To fix a tripod's foot on a camera dolly, the user turns a 3/8-16 UNC stud into it by hand, often with gloves and in the wet. The part wanted is the grip on that stud. The stud, 9.525 mm in diameter, stands 39.5 mm above the mount's flat top, which is 26 mm across, and its last 10 mm are threaded. The foot rests on the grip, needs at least 7 mm of thread, and presses with about 50 N. Allow for 2 N m of hand torque and 360 grips a year.

Fingers need length and a belly here more than strength, so the knob is a barrel printed in PA12 powder, with no tool for 360 a year. It starts 0.2 mm above the mount, so it turns freely, and ends 32 mm above it, which leaves 7.5 mm of thread for the foot.

The diameter grows from 30 mm at the bottom to 35 mm at the belly, and the top edge is rounded so that it doesn't cut the hand. Twelve flutes of 4 mm diameter go 1 mm deep at the belly and run out towards the ends. The flat top is 27 mm across and carries the tripod's foot.

The bore is 9.73 mm, a 0.1 mm glue line a side. Bonded over 31.8 mm, it holds 2 N m with about 0.4 MPa of shear. As the foot tightens on the grip, it also pulls the stud upward with about 2 N m / (0.2 x 9.525 mm) = 1050 N, which puts 1.1 MPa along the bond. Together that makes about 1.2 MPa, which epoxy on roughened PA12 still carries, so the stud needs no cross pin.

The part in CadQuery (millimetres):

```python
"""Mount knob. z runs up the stud's axis, and the mount's flat top lies at z = 21."""

import cadquery as cq

BOND = 0.1
STUD_D = 9.525
MOUNT_KNOB = ((15, 21.2), (17.5, 38), (16, 50.5), (13.5, 53))


def barrel(points, inside):
    """Half section of a grip: an arc through three points, a round end, then the corners inside."""
    return (
        cq.Workplane("XZ")
        .moveTo(*points[0])
        .threePointArc(points[1], points[2])
        .tangentArcPoint(points[3], relative=False)
        .polyline(inside, includeCurrent=True)
        .close()
    )


def flutes(count, r, d, z0, z1):
    return (
        cq.Workplane("XY", origin=(0, 0, z0))
        .polarArray(r, 0, 360, count)
        .circle(d / 2)
        .extrude(z1 - z0)
    )


def make_mount_knob():
    bore, z0, z1 = STUD_D / 2 + BOND, MOUNT_KNOB[0][1], MOUNT_KNOB[3][1]
    knob = barrel(MOUNT_KNOB, [(bore, z1), (bore, z0)]).revolve(360, (0, 0, 0), (0, 1, 0))
    return knob.cut(flutes(12, MOUNT_KNOB[1][0] + 1, 4, z0, z1))


result = make_mount_knob()
```
